The top of a drone's fuselage opens by a large lift-off hatch. The rim under it must support the hatch and its seal and stiffen the cut shell.

All positions lie in the hatch's plane, in mm, with x forward:
- The shell's inside is about 170 from the centreline at x 60, 180 at x 400 and 117 at x 730.
- Three hatch pins with 4 mm tips enter at (122, ±107) and (697, 0). Their shoulders stand on the rim.
- A foam seal 6 wide runs round the opening.
- A fuel tank 310 wide must lift out between x 170 and 530. Moulding tolerance and swelling in petrol can make it 322 wide.
- A battery stop leans forward on the rim at x 676, over about 180 of width, with up to 117 N.
- Two cleats hang under the rim at x 126, y ±130.
- Rain gets past the hatch's edge. The rim falls 6.5° toward the nose, and a separate drip rail 170 long, bonded on top of its front edge at x 728, turns the water to the corners.
- 30 a year.

One flat ring does all of this, because the hatch's edge lies in a plane. I cut it by laser from 4 mm plywood, bond it inside the shell and seal it with epoxy against the rain.

The side rails are 15 mm wide. That carries the 6 mm seal with 9 mm to spare outside it, and still leaves 324 mm at x 530, where the tank is tightest: 1 mm a side when it has swollen to 322.

The ends are wider. The rear land runs from x 60 to 140, which gives wood for both rear pins and the cleats. The front land runs from x 676 to 730, so the battery stop pushes against 54 mm of plywood in its own plane, and the front pin has its place there too. The pin holes are 4.3 mm, which leaves 0.3 mm for the tips.

The part in build123d (millimetres):

```python
"""Sill. z = 0 is the middle of its thickness, 3 mm below the hatch's plane."""

import math
from bisect import bisect
from build123d import *

BOND = 0.12
POD_WALL = 1.2
PLY = 4
POD = [
    (-606, 108, 416, 483, 328, 2.2, 2.8), (-520, 138, 428, 497, 309, 2.1, 2.9), (-440, 162, 445, 507, 293, 1.9, 2.9),
    (-340, 177, 447, 512, 284, 2.0, 2.8), (-220, 183, 449, 513, 283, 2.4, 2.7), (-100, 184, 452, 513, 283, 2.6, 2.6),
    (0, 184, 454, 513, 283, 2.9, 2.6), (80, 185, 447, 513, 283, 3.0, 2.6), (230, 186, 428, 529, 283, 2.6, 2.6),
    (380, 186, 411, 541, 283, 2.35, 2.5), (520, 182, 398, 536, 287, 2.2, 2.4), (640, 163, 386, 512, 299, 2.1, 2.3),
    (720, 128, 378, 477, 314, 2.0, 2.2), (780, 79, 371, 431, 332, 2.0, 2.1), (815, 32, 367, 391, 351, 2.0, 2.0),
    (830, 7, 366, 373, 359, 2.0, 2.0),
]
LEDGE = [(-606, 0), (-530, 0), (-480, 12), (-438, 53), (-400, 70), (-220, 62), (-40, 58), (0, 30), (25, 11), (90, 0), (830, 0)]  # x, how far the wing stub stands out
HATCH = Pos(0, 0, 492) * Rot(0, 6.5, 0)  # the plane of the hatch's lower edge; the sizes of hatch and sill lie in it
HATCH_PINS = [(122, 107), (122, -107), (697, 0)]
PIN_TIP_D = 4
SILL_TOP = -1
SILL_ENDS = (60, 730)
SILL_OPENING = (140, 676)
SILL_RAIL = 15
ROOT_CHORD = 438
WING_FOIL = (0.14, 0.04)
CAMBER_AT = 0.4
EDGE = 0.9


def along(rows, x):
    """The sizes at x, on curves that pass through the rows and never overshoot them."""
    k = min(max(bisect([row[0] for row in rows], x) - 1, 0), len(rows) - 2)

    def slope(i, c):
        p, q = ((rows[j + 1][c] - rows[j][c]) / (rows[j + 1][0] - rows[j][0]) for j in (max(i - 1, 0), min(i, len(rows) - 2)))
        return 2 * p * q / (p + q) if p * q > 0 else 0

    h = rows[k + 1][0] - rows[k][0]
    t = (x - rows[k][0]) / h
    return [(1 + 2 * t) * (1 - t) ** 2 * rows[k][c] + t * t * (3 - 2 * t) * rows[k + 1][c] + h * t * (1 - t) * ((1 - t) * slope(k, c) - t * slope(k + 1, c)) for c in range(1, len(rows[0]))]


def spread(a, b, count):
    return [a + (b - a) * k / (count - 1) for k in range(count)]


def crossing(poles, axis, value):
    """The first point whose X, Y or Z has the value, on the fair curve that touches the middle of each side of the polygon."""
    ends = [poles[0], *((a + b) / 2 for a, b in zip(poles[1:-2], poles[2:-1])), poles[-1]]
    for a, p, b in zip(ends, poles[1:], ends[1:]):
        u, v, w = (getattr(q, axis) - value for q in (a, p, b))
        if u * w <= 0:
            t, step = 0.5, 0.25
            for _ in range(20):
                t += math.copysign(step, u * (u * (1 - t) ** 2 + 2 * v * t * (1 - t) + w * t * t))
                step /= 2
            return a * (1 - t) ** 2 + p * (2 * t * (1 - t)) + b * t * t


def moved_in(poles, axis, depth):
    """The polygon with each side moved inward by depth(corner, normal)."""
    normals = [Vector(axis).cross(b - a).normalized() for a, b in zip(poles, poles[1:])]
    return [p + (m * depth(k, m) + n * depth(k, n)) / (1 + m.dot(n)) for k, (p, m, n) in enumerate(zip(poles, [normals[0], *normals], [*normals, normals[-1]]))]


def shoulder(wide, low, high, full):
    """Corners round a quarter of a section; full is 2 for an ellipse and 5 for a rounded square."""
    return [(wide * y ** (2 / full), low + (high - low) * z ** (2 / full)) for y, z in ((0.98, 0.2), (0.85, 0.57), (0.57, 0.85), (0.2, 1))]


def foil(aft, chord, side, shape):
    """Height of a NACA four-digit section above (side 1) or below (side -1) its chord."""
    s, (thickness, camber) = aft / chord, shape
    half = 5 * thickness * (0.2969 * s ** 0.5 - 0.126 * s - 0.3516 * s ** 2 + 0.2843 * s ** 3 - 0.1036 * s ** 4)
    mean = camber * (1 - ((s - CAMBER_AT) / (CAMBER_AT if s < CAMBER_AT else 1 - CAMBER_AT)) ** 2)
    return chord * (half + side * mean) + EDGE * s


def pod_lines(x, side):
    """Half a fuselage section from the chine to the crown or keel; the ledge blends it into the wing root."""
    wide, chine, crown, keel, *full = along(POD, x)
    ledge, = along(LEDGE, x)
    high, blend = (crown - chine, chine - keel)[side < 0], math.tanh(ledge / 22)
    stub = math.hypot(foil(min(6 * math.log1p(math.exp(-x / 6)), ROOT_CHORD), ROOT_CHORD, side, WING_FOIL), 6) * blend
    a, b = 0.04 * high * (1 - blend) + stub - blend, 0.08 * high * (1 - blend) + stub + 3 * blend
    corners = [(wide + ledge, 0.08), (wide + ledge - 0.03 * a, a), (wide - 0.03 * b, b), *shoulder(wide * (1 - 0.13 * blend * (side > 0)), b, high, full[side < 0])]
    return [Vector(x, y, chine + side * h) for y, h in corners]


def arch(lines, x, side, inset=0, thick=0):
    """A section from rim to rim, inset from the skin, and further where a plate of that thickness meets it at a slant."""
    here, aft, fore = ([*p, *(Vector(v.X, -v.Y, v.Z) for v in p[::-1])] for p in (lines(x + dx, side) for dx in (0, -0.5, 0.5)))
    slant = lambda k, normal: abs((fore[k] - aft[k]).dot(normal))
    poles = moved_in(here, (side, 0, 0), lambda k, n: inset * math.hypot(1, slant(k, n)) + slant(k, n) * thick / 2)
    poles[0].Z = poles[-1].Z = here[0].Z
    return poles


def strip(upper, lower):
    """The face between two curves, each given by points."""
    return Face(Wire([Edge.make_spline([Vector(p) for p in lower]), Edge.make_line(lower[-1], upper[-1]), Edge.make_spline([Vector(p) for p in upper[::-1]]), Edge.make_line(upper[0], lower[0])]))


def deck_outline(edge):
    return strip(edge, [(x, -y) for x, y in edge])


def sill_edge(rear, front, level, less=0):
    """Where the inside of the fuselage passes that height above the plane of the hatch."""
    spots = [(x, (HATCH * Pos(x, 0, level)).position) for x in spread(rear, front, 36)]
    return [(x, crossing(arch(pod_lines, p.X, 1, POD_WALL + BOND), "Z", p.Z).Y - less) for x, p in spots]


def centred(thick):
    """The sketch plane of a plate whose middle lies at z = 0."""
    return Plane.XY.offset(-thick / 2)


def round_holes(spots, d):
    with Locations(*spots):
        Circle(d / 2, mode=Mode.SUBTRACT)


def bay_opening(more=0):
    return deck_outline(sill_edge(SILL_OPENING[0] - more, SILL_OPENING[1] + more, SILL_TOP, SILL_RAIL - more))


with BuildPart() as sill:
    with BuildSketch(centred(PLY)):
        add(deck_outline(sill_edge(*SILL_ENDS, SILL_TOP)))
        add(bay_opening(), mode=Mode.SUBTRACT)
        round_holes(HATCH_PINS, PIN_TIP_D + 0.3)
    extrude(amount=PLY)

result = sill.part
```
